A welded rectangular frame lies on top of the carrier's hull and carries the scissor lift's base. Its long rails are 30 mm square steel tube with 2 mm walls, their outer faces 660 mm apart. You design the member that closes the frame at each end. How the corners meet is up to you, as the rails' ends aren't cut yet.

There are 30 mm of height, from the hull's top edge to the underside of the lift base, which rests flat on your member. The rear one also carries a bracket 72 mm wide, with a stop button 48 mm behind the member's outer face. People hit that button from above, so allow 500 N. The machine stands in rain and is hosed down. We need 400 a year.

Height and corners are set by the rails, so I use the same stock: 30 × 30 × 2 mm box tube in S235. The top then lies flush with the rails and the lift base rests flat on it.

I saw both ends at 45°, for a length of 660 mm on the long side and 630 mm on the middle line. Mitred and welded all round, the corners leave no open tube end for water and mud to enter. The seams on top are then ground flush, as the lift base would otherwise ride on the weld beads. So are those underneath at the rear, where the corners rest on the hull. A square butt joint would leave open ends that need caps. The rails get the same 45° cut.

A 500 N blow on the button twists the tube by 500 × 63 mm = 32 N m about its middle. Even if one half took all of that, the shear stress would be 32,000 / (2 × 28² × 2) = 10 MPa, so the wall needn't be thicker. The piece has no holes, and the bracket is welded on.

The part in CadQuery (millimetres):

```python
"""Frame end."""

import math
import cadquery as cq

RAIL = 30
RAIL_WALL = 2
RAIL_HALF_W = 330


def mitred(section, length, start, end):
    """A length of stock along X about its middle; a mitre moves the cut by its tangent times y."""
    reach = 100
    stock = section(length / 2 + reach)
    low, high = (
        [(-length / 2 + y * math.tan(math.radians(start)), y), (length / 2 + y * math.tan(math.radians(end)), y)]
        for y in (-RAIL, RAIL)
    )
    between = cq.Workplane("XY").polyline(low + high[::-1]).close().extrude(RAIL, both=True)
    return stock.intersect(between)


w = RAIL
h = RAIL
wall = RAIL_WALL
length = 2 * RAIL_HALF_W - RAIL
start = 45
end = -45


def section(half_length):
    outer = cq.Workplane("YZ").rect(w, h).extrude(half_length, both=True).edges("|X").fillet(1.5 * wall)
    bore = (
        cq.Workplane("YZ")
        .rect(w - 2 * wall, h - 2 * wall)
        .extrude(half_length, both=True)
        .edges("|X")
        .fillet(0.5 * wall)
    )
    return outer.cut(bore)


result = mitred(section, length, start, end)
```
